A 5 kg camera head stands outdoors on a rover's painted steel deck. Its foot is a plate 184 mm square with corners of 18 mm radius, welded round a tube 160 mm across with a 3 mm wall. Four countersunk M8 screws on a 150 mm square go through the foot and the deck, a 1.5 mm sheet, into rivet nuts in the frame. Rain must reach neither the screw holes nor the inside of the tube, and the camera must not rock when its motors start and stop. The joint is opened whenever the deck comes off. Design what goes between foot and deck; we need 40 a year.

Soft foam would seal here but let the camera rock, so I use solid EPDM, which also stands sun and weather. The sheet is 1.5 mm thick. The screws squeeze it by a fifth, to 1.2 mm, at most close round themselves. Rubber this thin and wide can hardly bulge, so a fifth over all its 14,700 mm² would take roughly 200 kN, and four M8 screws at 10 N m give about 25 kN. There is no hard stop, so they must be tightened evenly, to that torque and not to a thickness. Between the screws the thin deck gives way and the rubber is pressed only lightly; whether it keeps rain out there is still to be tried with a hose on the first rover.

The outline follows the foot: 184 mm square, 18 mm corners. The middle is open to 154 mm, the inside of the tube, so the rubber lies under the tube's wall as well as the plate. Mid-side, 15 mm of rubber lies between the rain and the inside of the tube. The narrowest place is at the corners, with 12 mm between a screw hole and the edge.

The four 9 mm holes sit wholly in the rubber, so water can't creep under the foot to a screw. From above, though, rain would seep past bare countersunk heads into the holes, and the gasket can't stop that. So each screw goes in with a ring of neutral-cure silicone sealant under its head, renewed on clean metal whenever the joint is opened. The sealant is laid at fitting, so the model below has only the gasket. The gasket is laser-cut from sheet and stays loose. The screws locate it each time.

The part in CadQuery (millimetres):

```python
"""Foot gasket."""

import cadquery as cq

CLEAR = {3: 3.4, 4: 4.5, 5: 5.5, 6: 6.6, 8: 9, 10: 11}
FOOT = 184
FOOT_R = 18
FOOT_BOLTS = 150
FOOT_SEAL_T = 1.5
PEDESTAL_D = 160
PEDESTAL_WALL = 3

result = (
    cq.Workplane("XY")
    .rect(FOOT, FOOT)
    .extrude(FOOT_SEAL_T)
    .edges("|Z")
    .fillet(FOOT_R)
    .cut(cq.Workplane("XY").circle(PEDESTAL_D / 2 - PEDESTAL_WALL).extrude(FOOT_SEAL_T))
    .cut(
        cq.Workplane("XY")
        .rarray(FOOT_BOLTS, FOOT_BOLTS, 2, 2)  # at fitting, silicone under the screws' heads seals these from above
        .circle(CLEAR[8] / 2)
        .extrude(FOOT_SEAL_T)
    )
)
```
